On a mower's deck an upright wall is needed behind the oil tank. It carries the rear edge of the hood and steadies the electrical bay behind it. Heights are from the deck, widths from the centre line, lengths forward from the wall's rear face, in mm.
- Deck: flat to 209 either side; the wall is joined to it.
- Hood: its underside is 358 high at the wall and falls 0.32 per mm forward. Two M6 screws hold it, 80 either side and 22 forward. Its flanks are 259 out up to a height of 248, then slope in to 140 at the top.
- Bay: a tongue lies on the rear face with two M8 bolts at 105 and 155 left, 182 high. Sway: 600 N.
- Two cable bundles in grommets for 38 mm holes in 3 mm sheet, 186 either side, 70 high.
- A tank breather with an M8 stud, 194 left, 235 high.
- Weld nuts DIN 929 take the screws, bolts and stud: M6 under the hood's seat, M8 on the front face for the tongue and on the rear face for the breather.
- 150 a year.

The grommets ask for 3 mm sheet, and S235 of that thickness also carries the bay's 600 N, which ends in two bolts close to each other. The part is laser-cut with all its holes and folded once.

The fold is the seat for the hood: a flange 230 mm wide and 38 mm deep that leans down at the hood's own slope, so the bend is about 108 degrees. Its upper face lies flat against the hood, with the screw holes 22 mm forward.

The wall is 430 mm wide. A cable hole reaches to 205 mm from the centre, so 10 mm of sheet remains beside it, enough for the grommet's lip. At the foot the wall narrows to 410 mm and stands on the flat of the deck, inside its bends. Above the breather it tapers to the flange and stays clear of the hood's sloping sides. The holes for the breather, the tongue and the hood's screws are sized for the weld nuts, whose centring collars measure 10.5 mm at M8 and 8 mm at M6. Plain clearance holes of 9 and 6.6 mm would be 1.5 and 1.4 mm too small for them, so the three holes for M8 are 10.5 mm and the two for M6 are 8 mm.

CAD program (FreeCAD, mm):

```python
"""Bulkhead, where it sits in the mower: x forward, y to the left, z up. The deck is at z = 580 and the wall's rear face at x = 206."""

import math
import FreeCAD as App
import Part
from FreeCAD import Vector

RIGHT, LEFT = -1, 1
SIDES = (RIGHT, LEFT)
X = Vector(1, 0, 0)
COLLAR = {6: 8, 8: 10.5}  # holes that take the centring collars of DIN 929 weld nuts
DECK_Z = 580
HOOD_X = 200
HOOD_Z = (587, 828, 940)
HOOD_FALL = 0.32
TONGUE_BOLTS = [(105, 762), (155, 762)]  # (y, z)
CABLE_WAY = 38


def both(half):
    """The whole outline from its half on one side of the upright centre line."""
    return [*half, *[(-y, z) for y, z in reversed(half)]]


def drill(shape, points, way, d, depth):
    """Holes from each point, on a face that looks along way, down into the sheet."""
    return shape.cut([Part.makeCylinder(d / 2, depth + 1, p + way * 0.5, -way) for p in points])


FUEL_BREATHER = Vector(HOOD_X + 9, 194, 815)
HOOD_SCREWS = [Vector(HOOD_X + 28, s * 80, HOOD_Z[2] - 28 * HOOD_FALL) for s in SIDES]
BULKHEAD_WAYS = [Vector(HOOD_X + 9, s * 186, 650) for s in SIDES]
TONGUE_SEATS = [Vector(HOOD_X + 9, y, z) for y, z in TONGUE_BOLTS]


def make_bulkhead():
    x = HOOD_X + 6
    top = HOOD_Z[2] - 6 * HOOD_FALL
    t, r = 3, 3  # sheet thickness and inside bend radius
    angle = math.pi / 2 + math.atan(HOOD_FALL)
    bend = top - (r + t) * math.tan(angle / 2)  # where the wall runs into the bend

    # upright wall
    outline = both([(205, DECK_Z), (215, 610), (215, 845), (115, top - 20), (115, bend)])
    points = [Vector(x, y, z) for y, z in outline]
    wall = Part.Face(Part.makePolygon(points + points[:1])).extrude(X * t)

    # bend and top flange, drawn in section at the right end
    up = Vector(HOOD_FALL, 0, 1).normalize()
    middle = (up - X).normalize()
    centre = Vector(x + r + t, -115, bend)
    tip = Vector(x + 38, -115, top - 38 * HOOD_FALL)
    outer = [centre + v * (r + t) for v in (-X, middle, up)]
    inner = [centre + v * r for v in (up, middle, -X)]
    section = Part.Wire([
        Part.Arc(*outer).toShape(),
        Part.LineSegment(outer[2], tip).toShape(),
        Part.LineSegment(tip, tip - up * t).toShape(),
        Part.LineSegment(tip - up * t, inner[0]).toShape(),
        Part.Arc(*inner).toShape(),
        Part.LineSegment(inner[2], outer[0]).toShape(),
    ])
    flange = Part.Face(section).extrude(Vector(0, 230, 0))

    p = wall.fuse(flange).removeSplitter()
    p = drill(p, HOOD_SCREWS, up, COLLAR[6], t)
    p = drill(p, BULKHEAD_WAYS, X, CABLE_WAY, t)
    p = drill(p, [FUEL_BREATHER, *TONGUE_SEATS], X, COLLAR[8], t)
    return p


result = make_bulkhead()
Part.show(result)
```
